A toy rover's display needs a clear cover that continues the curved surface of its console and can't be pushed in or picked out by a child. The opening in the 1.8 mm thick shell is 71.2 mm wide and 31.6 mm long seen from above, with 1.6 mm corners. From the middle of the opening, the surface drops 7.9 mm to the front edge and rises 6.3 mm to the back edge, and at mid-length it falls 1.5 mm toward each side. The flat display glass, 72 × 35 mm, slopes at 22.6° and lies 6 mm under the outer surface at the middle. The cover is fitted from inside the shell, for indoor play; 50,000 a year.

Acrylic is clear, resists scratches better than most clear plastics, and moulds to the console's double curve, which a cut sheet would not follow. The outer face continues the shell's surface, so no edge stands up for a fingernail.

The raised part is 71 × 31.4 mm in plan and leaves 0.1 mm all round in the opening. Behind it a flange reaches 1.8 mm further on every side. It lies under the shell and takes the glue, out of sight. Since the flange is larger than the opening, the window can't be pulled out even if the bond fails. Against a push only the glue on this narrow flange holds, so that is to be tested.

The flange is about 1.1 mm thick, which makes the window 2.9 mm thick in the middle. That leaves about 3 mm to the display glass there, and about 1 mm at the corners, where the surface falls away.

CAD program (build123d, mm):

```python
"""Display window, in the rover's coordinates: x across, y toward the back, z up. The middle of its outer face is at (0, -38.4, 93.8)."""

import functools
import math
from build123d import *

WALL = 1.8
DRAFT = 0.6
SHELL_ROWS = [
    (-124, 23, 22.3, 62, 23, 66, 21.5),
    (-110, 42, 41.2, 66.5, 41.8, 73, 40.2),
    (-99, 53.7, 52.3, 70, 53.3, 80, 50.5),
    (-82, 66.1, 64.7, 74.6, 68, 89.3, 64.4),
    (-64, 79.2, 77.2, 78.5, 81.7, 96, 76),
    (-54, 86, 83, 80, 88, 97.8, 80.7),
    (-38, 94, 90, 81.5, 96.5, 98.7, 87.5),
    (-23, 100, 95, 82, 102.7, 98, 92.7),
    (-11, 103.5, 98, 82, 106.5, 96.8, 96.5),
    (5, 107, 101, 81.3, 110.3, 94.3, 101.3),
    (25, 109.3, 103, 80.5, 113, 90, 106),
    (45, 109, 102.5, 79.7, 113.8, 86, 109),
    (74, 105, 99.5, 78.5, 112, 82.5, 109),
]
VALLEY_X = 47.5
LCD_PLANE = Plane((0, -38.4, 91.8), x_dir=(1, 0, 0), z_dir=(0, -math.sin(math.radians(22.6)), math.cos(math.radians(22.6))))
WINDOW_W, WINDOW_L, WINDOW_LAP = 71, 31.4, 1.8


def along(rows, at):
    """A row of a table between the given ones, on a smooth curve through them."""
    k = max(i for i in range(len(rows) - 1) if rows[i][0] <= max(at, rows[0][0]))

    def slope(i, c):
        a, b = rows[max(i - 1, 0)], rows[min(i + 1, len(rows) - 1)]
        return (b[c] - a[c]) / (b[0] - a[0])

    h = rows[k + 1][0] - rows[k][0]
    t = (at - rows[k][0]) / h
    return [(1 + 2 * t) * (1 - t) ** 2 * rows[k][c] + t * (1 - t) ** 2 * h * slope(k, c) + t * t * (3 - 2 * t) * rows[k + 1][c] + t * t * (t - 1) * h * slope(k + 1, c) for c in range(1, len(rows[0]))]


def block(at, size, start, end, plane=Plane.XY, radius=0, draft=DRAFT):
    """A rib or pocket of that size at start, narrowing by its draft toward end."""
    less = 2 * abs(end - start) * math.tan(math.radians(draft))
    with BuildPart() as part:
        for level, off in ((start, 0), (end, less)):
            with BuildSketch(plane.offset(level)), Locations(at):
                if radius:
                    RectangleRounded(size[0] - off, size[1] - off, max(radius - off / 2, 0.2))
                else:
                    Rectangle(size[0] - off, size[1] - off)
        loft(ruled=True)
    return part.part


def skin_row(y, depth):
    """Console middle, valley, crease and edge at y, each lowered so that it lies depth under the skin."""
    mid, valley, crease_x, crease, edge_x, edge = along(SHELL_ROWS, y)
    ahead, behind = along(SHELL_ROWS, y + 1), along(SHELL_ROWS, y - 1)
    drop = lambda c, side: depth * math.sqrt(1 + ((ahead[c] - behind[c]) / 2) ** 2 + side ** 2)
    return mid - drop(0, 0), valley - drop(1, 0.3), crease_x, crease - drop(3, 0.35), edge_x, edge - drop(3, 0.75)


def skin_section(y, depth):
    mid, valley, crease_x, crease, edge_x, edge = skin_row(y, depth)
    top, low, *_ = along(SHELL_ROWS, y)
    shoulder = min(1.5 / (top - low), 1)
    console = [Vector(VALLEY_X * u, y, mid - (mid - valley) * ((1 - shoulder) * u ** 2 + shoulder * u ** 10)) for u in (-1, -0.92, -0.82, -0.68, -0.5, -0.25, 0, 0.25, 0.5, 0.68, 0.82, 0.92, 1)]
    swell = min(0.9 + 0.26 * (crease - valley), 2.9)
    run, fall = edge_x - crease_x, crease - edge
    past = 1 + 3 / run
    bow = lambda t: crease - fall * (0.8 * t + 0.2 * t * t)
    edges = [Edge.make_spline(console, parameters=[p.X for p in console])]
    for s in (1, -1):
        at = lambda x, z: Vector(s * x, y, z)
        edges += [
            Edge.make_spline([at(VALLEY_X, valley), at((VALLEY_X + crease_x) / 2, (valley + crease) / 2 + swell), at(crease_x, crease)], parameters=[0, 1, 2]),
            Edge.make_spline([at(crease_x + run * t, bow(t)) for t in (0, past / 2, past)], parameters=[0, 1, 2]),
            Edge.make_line(at(edge_x + 3, bow(past)), at(125, bow(past))),
            Edge.make_line(at(125, bow(past)), at(125, 0)),
        ]
    return Wire([*edges, Edge.make_line((125, y, 0), (-125, y, 0))])


@functools.cache
def skin(depth):
    """All that lies more than depth under the shell's outer face, run on past its edges."""
    first, last = SHELL_ROWS[0][0], SHELL_ROWS[-1][0]
    return Solid.make_loft([skin_section(first + (last - first) * k / 18, depth) for k in range(19)])


at = (0, LCD_PLANE.origin.Y)
with BuildPart() as window:
    add(skin(0) & block(at, (WINDOW_W, WINDOW_L), 70, 110, radius=1.5, draft=0))
    add(skin(WALL + 0.03) & block(at, (WINDOW_W + 2 * WINDOW_LAP, WINDOW_L + 2 * WINDOW_LAP), 72, 110, radius=2, draft=0))  # flange, bonded under the shell
    add(skin(WALL + 1.1), mode=Mode.SUBTRACT)

result = window.part
```
